Four long screws clamp a servo motor together: rear shield, housing and front shield, all aluminium. Counting from the front shield's joint face, its M3 threads go 9 mm deep, the housing's 3.7 mm channels run back for 83 mm, and the rear shield's 3.4 mm holes end in a seat for the head at 107.5 mm, with a radius of 3 mm free round it. Friction in the joints, at a radius of about 27 mm, has to carry the motor's 3.4 Nm, and the seals must stay shut between 20 and 105 °C. That comes to 80,000 screws a year.

Friction asks for little: 3.4 Nm at 27 mm and a coefficient of 0.15 is 840 N, or 210 N a screw. Heat asks for more. Over 107.5 mm and 85 K the aluminium outgrows the steel by about 0.10 mm, and that adds some 1.1 kN to each screw's tension.

A slim shank keeps this rise small, so the shank stays at 2.7 mm, the size from which the M3 thread is rolled. On the thread's 5 mm² the rise is about 220 MPa. Hardened to class 10.9, with a proof stress of 830 MPa, the screw has room for that on top of its tightening.

The length of 115 mm puts 7.5 mm of thread into the aluminium, two and a half diameters, and stops 1.5 mm short of the thread's end. Only the last 14 mm are threaded.

The socket head is 5.5 mm across and fits the free radius. Cold heading and rolling suit 80,000 a year; zinc protects the steel.

The part in build123d (millimetres):

```python
"""Tie screw. z = 0 is under its head, 107.5 mm behind the front shield's joint face; the tip points to -z."""

from build123d import *

TIE_LENGTH = 115
TIE_SHANK, TIE_ROLLED = 2.7, 14  # M3 rolled on the end of the wire


def half_section(*points):
    """A closed outline of (radius, z) points, to revolve; a third number rounds that corner."""
    with BuildSketch(Plane.XZ) as section:
        Polygon(*[p[:2] for p in points], align=None)
        for r, z, radius in (p for p in points if len(p) > 2):
            fillet(section.vertices().sort_by_distance((r, z, 0))[0], radius)
    return section.sketch


SOCKET_HEADS = {2: (3.8, 1.5), 2.5: (4.5, 2), 3: (5.5, 2.5)}  # ISO 4762: head and key


def make_screw(d, length):
    head, key = SOCKET_HEADS[d]
    with BuildPart() as screw:
        revolve(half_section((0, -length), (d * 0.38, -length), (d / 2, d * 0.12 - length), (d / 2, 0), (head / 2, 0), (head / 2, 0.9 * d), (head / 2 - 0.08 * d, d), (0, d)), Axis.Z)
        with BuildSketch(Plane.XY.offset(d)):
            RegularPolygon(key / 2, 6, major_radius=False)
        extrude(amount=-0.55 * d, mode=Mode.SUBTRACT)
    return screw.part


with BuildPart() as screw:
    add(make_screw(3, TIE_LENGTH))
    waist = TIE_ROLLED - TIE_LENGTH
    revolve(half_section((TIE_SHANK / 2, 0), (3, 0), (3, waist), (TIE_SHANK / 2, waist)), Axis.Z, mode=Mode.SUBTRACT)

result = screw.part
```
